Inside a robot cart's box chassis, an upright wall ties the two sides together, helps carry the tray (150 N with shock) and locates it. Heights are from the base plate and widths from the centre line: the sides' inner faces are at 97 mm, each side 3 mm thick with a slot 6.3 mm wide and 18 mm deep from its top edge; the tray's underside is at 114 mm; the 3 mm base has slots 40.3 x 6.3 mm at 45 mm each way, and the 6 mm tray floor has slots 20.6 x 6.6 mm there. A motor plug of 17.4 x 5.8 mm must pass at 32.5 mm each way, 60 mm up, and three 3.6 mm cables run along the right side 55 mm up, reaching 12 mm in from it; two walls are needed a year, for dry indoor use.

The slots in base, sides and tray call for a flat panel that interlocks and is glued, so I laser-cut it from 6 mm MDF.

- Two 40 mm tabs enter the base. An ear 18 mm deep at each top corner fills the slot in the side and ends flush with its outer face.
- Two 20 mm tabs on top locate the tray. They are 5.5 mm long, so they stay 0.5 mm below the surface of its 6 mm floor and can't lift the load.
- Two round-ended windows, 24 x 14 mm, let a motor plug through with its leads already crimped.
- A notch in the right edge, 18 mm deep and 18 mm high, takes the three cables. It is open at the side, so they lie against the chassis wall. Its inner corners have a 4 mm radius.

Tab tips have 0.5 mm chamfers to find their slots.

The model, in FreeCAD:

```python
"""Cross member, drawn flat: y is the height above the base plate, and -x is the cart's right side.

BASE_TOP, FLOOR_TOP, FLOOR_UNDER and the names that end in _Z are heights above the ground.
"""

import FreeCAD as App
import Part
from FreeCAD import Vector

SIDES = (-1, 1)  # right, left
LEAD_IN = 0.5
THICK, THIN = 6, 3
FLOOR_TOP = 184
FLOOR_UNDER = FLOOR_TOP - THICK
CHASSIS_W = 200
BASE_TOP = 64
VENT_PITCH = 6.6
VENT_Z = 71
WALL_TAB = 40
WALL_TAB_PITCH = 90
CROSS_EAR = 18
LOCATING_TAB = 20
LOOM_NOTCH, LOOM_NOTCH_R = 18, 4
LEAD_WINDOW_L, LEAD_WINDOW_W, LEAD_WINDOW_Z = 24, 14, 124  # each passes a motor's plug
CHASSIS_H = FLOOR_UNDER - BASE_TOP
INNER_Y = CHASSIS_W / 2 - THIN
GEARBOX_L = 26.5
CAN_L = 31
CAP_L = 15
BRACKET_T = 2.5
BRACKET_Y = CHASSIS_W / 2
MOTOR_FACE_Y = BRACKET_Y - BRACKET_T
OUTLET_Y = MOTOR_FACE_Y - GEARBOX_L - CAN_L - CAP_L / 2
TIE_ROW = 7
LOOM_Z = VENT_Z + TIE_ROW * VENT_PITCH


def tab(width, length):
    """Hangs from y = 0, with a lead-in at its tip."""
    x = width / 2
    outline = Part.makePolygon([
        Vector(-x, 0, 0),
        Vector(-x, -length + LEAD_IN, 0),
        Vector(-x + LEAD_IN, -length, 0),
        Vector(x - LEAD_IN, -length, 0),
        Vector(x, -length + LEAD_IN, 0),
        Vector(x, 0, 0),
        Vector(-x, 0, 0),
    ])
    return Part.Face(outline).extrude(Vector(0, 0, THICK))


def chassis_wall():
    """A wall between the chassis sides, with its two tabs for the base plate."""
    wall = Part.makeBox(2 * INNER_Y, CHASSIS_H, THICK, Vector(-INNER_Y, 0, 0))
    tabs = [tab(WALL_TAB, THIN).translated(Vector(side * WALL_TAB_PITCH / 2, 0, 0)) for side in SIDES]
    return wall.multiFuse(tabs)


def slot(length, width):
    """A round-ended slot along x, centred on the origin."""
    r = width / 2
    x = length / 2 - r
    outline = Part.Wire([
        Part.LineSegment(Vector(-x, -r, 0), Vector(x, -r, 0)).toShape(),
        Part.Arc(Vector(x, -r, 0), Vector(x + r, 0, 0), Vector(x, r, 0)).toShape(),
        Part.LineSegment(Vector(x, r, 0), Vector(-x, r, 0)).toShape(),
        Part.Arc(Vector(-x, r, 0), Vector(-x - r, 0, 0), Vector(-x, -r, 0)).toShape(),
    ])
    return Part.Face(outline).extrude(Vector(0, 0, THICK))


ears = Part.makeBox(CHASSIS_W, CROSS_EAR, THICK, Vector(-CHASSIS_W / 2, CHASSIS_H - CROSS_EAR, 0))
locating_tab = tab(LOCATING_TAB, THICK - LEAD_IN).rotated(Vector(0, 0, 0), Vector(0, 0, 1), 180)
locating_tabs = [
    locating_tab.translated(Vector(side * WALL_TAB_PITCH / 2, CHASSIS_H, 0)) for side in SIDES
]
wall = chassis_wall().multiFuse([ears] + locating_tabs).removeSplitter()

loom_notch = Part.makeBox(
    2 * LOOM_NOTCH, LOOM_NOTCH, THICK,
    Vector(-INNER_Y - LOOM_NOTCH, LOOM_Z - BASE_TOP - LOOM_NOTCH / 2, 0),
)
corners = [e for e in loom_notch.Edges if e.BoundBox.ZLength > THICK / 2]
loom_notch = loom_notch.makeFillet(LOOM_NOTCH_R, corners)

lead_windows = [
    slot(LEAD_WINDOW_L, LEAD_WINDOW_W).translated(Vector(side * OUTLET_Y, LEAD_WINDOW_Z - BASE_TOP, 0))
    for side in SIDES
]

result = wall.cut([loom_notch] + lead_windows).removeSplitter()
Part.show(result)
```
